Each of the two brush rollers in a robot vacuum is an ABS tube, 16 mm outside and 12 mm inside, and this part closes its driven end and takes the torque from a gear socket into which the owner pushes the roller blind after cleaning. Measured outward from the tube's end, the socket's mouth lies at 3.1 mm and its floor at 10.5 mm; it is 5.2 mm square with 0.4 mm corners and widens to 6.4 mm over its first 1.2 mm, and a felt washer, 15.6 mm outside, 8 mm inside and 1 mm thick, has to lie in front of it. The roller turns at 1,150 rpm among hair and grit, and one jammed roller may take the drive's whole 0.15 N·m; 600,000 are needed a year.

Because the tube is ABS, the plug is too, and the two bond well. An 11.9 mm spigot reaches 7 mm into the tube. Its glue area of about 260 mm² sees only 0.1 MPa at 0.15 N·m.

A flange 20 mm across and 2 mm thick covers the tube's end, keeps hair from creeping round it and gives the felt washer a flat seat.

The torque passes through a 5 mm square peg, with 0.1 mm of play a side in the socket. Twisted by 150 N·mm it sees about 6 MPa, well within ABS. The last 1.4 mm tapers at 28°, so the peg finds the socket by feel, and its tip stops 1.5 mm short of the floor.

The part is injection moulded and parted under the flange. An 8 mm core in the spigot and a 2 mm core up the peg keep the walls between about 1.5 and 2 mm, which avoids sink marks on the driving faces.

The part in FreeCAD (millimetres):

```python
"""Drive plug."""

import math

import FreeCAD as App
import Part
from FreeCAD import Vector

WALL = 2
DRAFT = 0.6
CORE_D, PEG = 16, 5


def narrowing(height, draft=DRAFT):
    return height * math.tan(math.radians(draft))


def oblong(length, width, r, z, inset=0):
    """A rounded rectangle at height z, its outline moved inwards by the inset."""
    x, y = length / 2 - r, width / 2 - r
    centres = [(x, y), (-x, y), (-x, -y), (x, -y)]
    arcs = [
        Part.makeCircle(r - inset, Vector(cx, cy, z), Vector(0, 0, 1), 90 * i, 90 * (i + 1))
        for i, (cx, cy) in enumerate(centres)
    ]
    edges = []
    for i, arc in enumerate(arcs):
        following = arcs[(i + 1) % 4]
        edges += [arc, Part.makeLine(arc.Vertexes[-1].Point, following.Vertexes[0].Point)]
    return Part.Wire(edges)


def disc(d, start, end):
    """A round prism drawn from start to end along Z, narrowing by the draft."""
    height = abs(end - start)
    return Part.makeCone(d / 2, d / 2 - narrowing(height), height, Vector(0, 0, start), Vector(0, 0, end - start))


def roller_plug():
    """The spigot and hair guard that both ends of a roller share."""
    guard = Part.makeCylinder(10, WALL)
    return guard.fuse(disc(CORE_D - 2 * WALL - 0.1, 0, -7))


peg_inset = narrowing(5.6)
tip_inset = peg_inset + narrowing(1.4, 28)
peg_base = oblong(PEG, PEG, 0.9, WALL)
peg_end = oblong(PEG, PEG, 0.9, WALL + 5.6, peg_inset)
tip_end = oblong(PEG, PEG, 0.9, WALL + 7, tip_inset)

peg = Part.makeLoft([peg_base, peg_end], True, True)
tip = Part.makeLoft([peg_end, tip_end], True, True)  # the tapered tip finds its socket

plug = roller_plug().fuse(peg).fuse(tip).removeSplitter()
plug = plug.cut(disc(8, -7, 0))
plug = plug.cut(disc(2, 0, WALL + 5))

result = plug.removeSplitter()
Part.show(result)
```
